At the inner end of a sliding battery drawer, something must hold the drawer's half of a self-mating power plug, and its fuse. Taking the plug's axis as datum, the drawer's two arms are 768 mm apart, centred on it, and lie from 24 to 94 mm above it; the plug's case is 64 × 40 mm with M5 screws 42 either side, and the fuse holder, 32 mm high, is centred 200 toward the plus end with M4 screws 47 either side. Battery leads 9 mm thick come through 337.5 either side and 65 up. Allow 100 N when the plug mates, with less than 2 mm of give; the whole must pass under an edge 100 above the axis; 100 a year.

Stiffness sets the thickness. As a plain beam between the arms, an S235 plate 127 high and 8 thick gives 100 × 768³ / (48 × 206,000 × 5,419) = 0.85 mm under the mating force. At 5 mm thick it would give about 3.5 mm, and the plug might not go home.

The plate is laser-cut and welded between the arms. It reaches from 37 below the axis, clear of the plug's case, to 90 above, so it passes the edge with 10 mm to spare.

Eight millimetres also holds threads: the M5 screws get 1.6 diameters and the M4 1.5. The plug and fuse can then be changed from the front, with no nuts behind.

Two 25 mm holes take rubber grommets where the battery leads pass, so the cut edge can't wear through a live cable.

CAD program (build123d, mm):

```python
"""Plug plate. x runs toward the plus end and y up, with the plug's axis at x = 0, y = 367; z = 0 is the back, toward the batteries."""

from build123d import *

RAIL_H = 107
DECK_T = 10
DECK_Z = RAIL_H + 490
UNDER_Z = DECK_Z - DECK_T
BEAM_H = 120
BEAM_Z = UNDER_Z - BEAM_H
RIB_T = 8
WAY_D = 25
SHEAR = 20
BATTERY = (483, 170, 240)
POLE_Y = 45
POLE_H = 12
POCKET = BATTERY[1] + 5
MAT = (474, 160, 5)
BATTERY_PITCH = POCKET + SHEAR
TRAY_T = 4
TRAY_L = 4 * BATTERY_PITCH - SHEAR + 2 * TRAY_T
TRAY_Z = RAIL_H + 70
BATTERY_TOP = TRAY_Z + TRAY_T + MAT[2] + BATTERY[2]
PLUG_PLATE_LOW, PLUG_PLATE_TOP, CONNECTOR_Z, FUSE_Y = 330, BEAM_Z - 10, 367, 200
CONNECTOR_SCREW = 42
FUSE_SCREW = 47
BATTERY_LEAD_Z = BATTERY_TOP + POLE_H / 2
UP = (Align.CENTER, Align.CENTER, Align.MIN)
END_POLE_Y = 1.5 * BATTERY_PITCH + POLE_Y
PLUG_PLATE_WAYS = [(end * END_POLE_Y, BATTERY_LEAD_Z) for end in (-1, 1)]
PLUG_PLATE_TAPS = {
    5: [(side * CONNECTOR_SCREW, CONNECTOR_Z) for side in (-1, 1)],
    4: [(FUSE_Y + side * FUSE_SCREW, CONNECTOR_Z) for side in (-1, 1)],
}

with BuildPart() as plate:
    with Locations((0, (PLUG_PLATE_LOW + PLUG_PLATE_TOP) / 2)):
        Box(TRAY_L, PLUG_PLATE_TOP - PLUG_PLATE_LOW, RIB_T, align=UP)
    with Locations(*PLUG_PLATE_WAYS):
        Hole(WAY_D / 2)
    for thread, places in PLUG_PLATE_TAPS.items():
        with Locations(*places):
            Hole(thread / 2)

result = plate.part
```
